Three places on each robot arm need a cover over a row of countersunk M4 radial screws, so 1,500 covers are needed a year. The seat is 147 mm across and 10.5 mm wide, open toward the mouth's face and closed by a step up to the 152 mm skin; the screw wells are 8 mm wide, centred 6 mm from that face. At two of the places the next housing turns only 0.5 mm beyond the face. The cover may stand up to 0.5 mm proud of the skin, must keep splashes and weld dust off the screws at 0 to 45 °C, and has to come off and go back by hand at each repair.

An unbroken elastic ring needs no fastener and leaves no gap over a screw. I choose silicone, which stands heat and spatter dust better than common rubbers, and compression mould it as a plain ring.

It is moulded with a 145 mm bore, 2 mm under its seat. The 1.4% stretch holds it there, yet a technician can still roll it aside. The moulded outside is 150.6 mm; stretched on, the ring stands about 0.3 mm proud of the skin.

Its width equals the seat's 10.5 mm. That covers the wells, which end 10 mm from the face, and keeps the ring from reaching into the running gap.

CAD program (build123d, mm):

```python
"""Large rubber band."""

import math
from functools import cache
from types import SimpleNamespace
from build123d import *

RING_T, RING_STRETCH = 2.5, 2  # depth of the seat below the skin; what the moulded bore is smaller than the seat, on the diameter
BOARD_T = 1.6
CAP_WELL = 8.4
BEARING_W = 7
SHAFT_SEAL_W = 4
SPRING_GAP = 1.2
ENCODER_H = 10
CARRIER_T = 5
BOARD_GAP = 5


class Sizes(SimpleNamespace):
    """A named set of sizes."""
    __hash__ = object.__hash__


def joint_sizes(**given):
    """One size of joint. Its z runs along the axis, from the housing's rim at the output to the cap; x points into the branch."""
    j = Sizes(**given)
    j.spline_end = j.spline_z + j.spline_w
    j.race_z, j.race_d = j.spline_end + 1, j.spline_d + 2
    j.gear_end = j.spline_z + j.gear_l
    j.brim_z = j.gear_end - j.brim_t
    j.can_z = j.gear_end + j.plate_t
    j.shoulder = j.can_z + j.can_flange
    j.plate_end = j.can_z + 3.5
    j.stack_z = j.plate_end + 1.5 + j.winding
    j.stack_end = j.stack_z + j.stack
    j.can_floor = j.stack_end + j.winding + 1.5
    j.can_end = j.can_floor + BEARING_W + 2.5
    j.spring_seat = j.can_end - 1.5
    j.back_bearing_z = j.spring_seat - SPRING_GAP - BEARING_W
    j.brake_end = j.can_end + j.brake_l
    j.carrier_top, j.skirt_d = j.brake_end + ENCODER_H + CARRIER_T, j.carrier_d - 6
    j.tube_shoulder = j.spline_z - SHAFT_SEAL_W - 1
    j.web_z = j.tube_shoulder - 6
    j.board_z = j.carrier_top + BOARD_GAP
    j.top = j.board_z + BOARD_T + j.rear.cap_post + CAP_WELL
    j.mouth = j.cap = j
    return j


ARM_REAR = Sizes(name="Arm", post_circle=68, cap_post=35, board_d=92, tail_d=34, shaft_bore=25, nose_seal=(30, 37), tube_d=22, tube_bore=17, tube_end=20,
                 tail_bearing="6704", tail_bearing_d=27, encoder_d=56, head_circle=44, window=26, pad=(46, 9, -15, 15), phases="UWV", feeds=4)
LARGE = joint_sizes(
    name="Large", d=152, hub=87, reach=106, root=(148, 148), blend=6, ring_w=10.5, cap_h=51, slant=21, crown=133, panel=98,
    wall=5, dam=81, spigot_d=116, spigot_l=14, land=12, collar_d=122, seal_w=7, radial=(4, 12), radial_z=6, lip=3, skip=1, flange_screw=(5, 40),
    gear=32, gear_d=142, gear_l=42, gear_circle=132, gear_screw=(5, 50), tie_screw=(4, 35), brim_t=3.5,
    spline_z=8, spline_w=14, spline_d=110, spline_circle=100, flex_d=81, plate_t=6, can_flange=8, can_d=121, carrier_d=119,
    stator_d=115, rotor_d=74, rotor_bore=50, stack=25, winding=7, lead_r=45, lead_hole=9, shaft_d=40, bearing="6808",
    brake_d=104, brake_l=16, rear=ARM_REAR, motor_nm=4, brake_nm=4, rated=281, peak=433, speed=120,
    cam_seat=(38, 35.5), cam_ring=(36, 1.85, 3, 3.2), bearing_ring=(37.5, 1.85, 3.2), spring=(4, 0.55), carrier_circle=96,
    flange_metal="steel C45", gear_g=2940, stator_g=1000, rotor_g=400, brake_g=650)


def chamfered(points):
    """Corners (diameter, z) of a turned outline; a third number chamfers that corner."""
    out = []
    for k, (d, z, *size) in enumerate(points):
        if not size:
            out.append((d, z))
        for near in (points[k - 1], points[(k + 1) % len(points)]) if size else ():
            share = size[0] / math.hypot((near[0] - d) / 2, near[1] - z)
            out.append((d + (near[0] - d) * share, z + (near[1] - z) * share))
    return list(dict.fromkeys(out))


def half_section(points, plane=Plane.XZ):
    with BuildSketch(plane) as sketch:
        with BuildLine():
            Polyline([(d / 2, z) for d, z in chamfered(points)], close=True)
        make_face()
    return sketch.sketch


def sleeve(bore, d, z0, z1, edge=0.3):
    return [(*corner, edge) if edge else corner for corner in ((bore, z0), (d, z0), (d, z1), (bore, z1))]


@cache
def make_ring(j):
    """As moulded, 2 under its seat; stretched on, it stands about 0.3 proud of the skin."""
    seat = j.d - 2 * RING_T
    with BuildPart() as ring:
        revolve(half_section(sleeve(seat - RING_STRETCH, j.d - 0.7 * RING_STRETCH, -j.ring_w, 0, 0)), Axis.Z)
    return ring.part


result = make_ring(LARGE)
```
